Two large taper roller bearings on a turntable spindle are set by this nut, which then has to stay exactly where it was left.

- Spindle thread: M158 x 2. The nut lies between the spindle's lower end and the gear hub, 13 mm above it.
- It presses on the gear hub, whose face is the floor of a recess in the gear's underside, 182 mm across and 5 mm deep. The nut's upper end must fit into it.
- A felt seal, 6 mm high from the spindle's end, runs on the nut's outside at 180 mm. The fixed plate around it has a 188 mm bore.
- It is reached only from below, through that bore.
- Torque reverses, up to 350 N m. Bearing widths vary, so it must lock at any angle, whatever the preload.
- Grease inside, grinding dust outside.
- 300 a year.

A tab washer locks only at certain angles, and a jam nut has no room in 13 mm. This nut grips its own thread instead. Slits 1 mm wide, cut from two opposite sides, leave a 6 mm lip below each. An M4 countersunk screw draws each lip toward the body, which wedges the thread flanks at any angle.

The slits stop 50 mm from the centre line, so two solid lands join the halves. The lands take the 5 mm holes for a pin spanner, 7 mm deep from below. Screws and pin holes share a 169 mm circle, midway in the 11 mm wide ring. The countersunk heads lie flush, and the felt runs on the lips' unbroken outside, below the slits.

The ring is turned, threaded and parted from C45 tube, then drilled and slit. Blackening is enough next to grease.

The part in CadQuery (millimetres):

```python
"""Ring nut, as it sits on the spindle: z points up, and the spindle's lower end is at z = -48."""

from math import cos, radians, sin
import cadquery as cq

CLEARANCE = {3: 3.4, 4: 4.5, 5: 5.5, 6: 6.6, 8: 9, 10: 11}
COUNTERSINK = 2.24  # ISO 10642 head over thread diameter
SPINDLE_END = -48
SPINDLE_THREAD = 158
NUT_D, NUT_TOP, NUT_PCD, NUT_PIN = 180, -35, 169, 5
NUT_LIP, NUT_SLIT, NUT_ROOT = 6, 1, 50  # two slits leave lips that screws draw against the thread; the felt runs on the lips


def polar(r, angle):
    return r * cos(radians(angle)), r * sin(radians(angle))


def circle_of(diameter, count, start=0):
    return [polar(diameter / 2, start + 360 * k / count) for k in range(count)]


NUT_SCREWS, NUT_PINS = circle_of(NUT_PCD, 2, 90), circle_of(NUT_PCD, 2, 0)

nut = (
    cq.Workplane("XY", origin=(0, 0, SPINDLE_END))
    .circle(NUT_D / 2)
    .circle(SPINDLE_THREAD / 2)
    .extrude(NUT_TOP - SPINDLE_END)
)
nut = nut.faces("<Z").edges(cq.selectors.RadiusNthSelector(-1)).chamfer(1)
nut = nut.faces(">Z").edges(cq.selectors.RadiusNthSelector(-1)).chamfer(0.5)

slits = (
    cq.Workplane("XY", origin=(0, 0, SPINDLE_END + NUT_LIP))
    .pushPoints([(0, NUT_ROOT + NUT_D / 2), (0, -NUT_ROOT - NUT_D / 2)])
    .rect(2 * NUT_D, NUT_D)
    .extrude(NUT_SLIT)
)
nut = nut.cut(slits)

nut = (
    nut.faces("<Z")
    .workplane(origin=(0, 0, SPINDLE_END))
    .pushPoints(NUT_SCREWS)
    .hole(4)
)
nut = (
    nut.faces("<Z")
    .workplane(origin=(0, 0, SPINDLE_END))
    .pushPoints(NUT_SCREWS)
    .cskHole(CLEARANCE[4], COUNTERSINK * 4, 90, depth=NUT_LIP)
)
nut = (
    nut.faces("<Z")
    .workplane(origin=(0, 0, SPINDLE_END))
    .pushPoints(NUT_PINS)
    .hole(NUT_PIN, NUT_PIN + 2)
)

result = nut
```
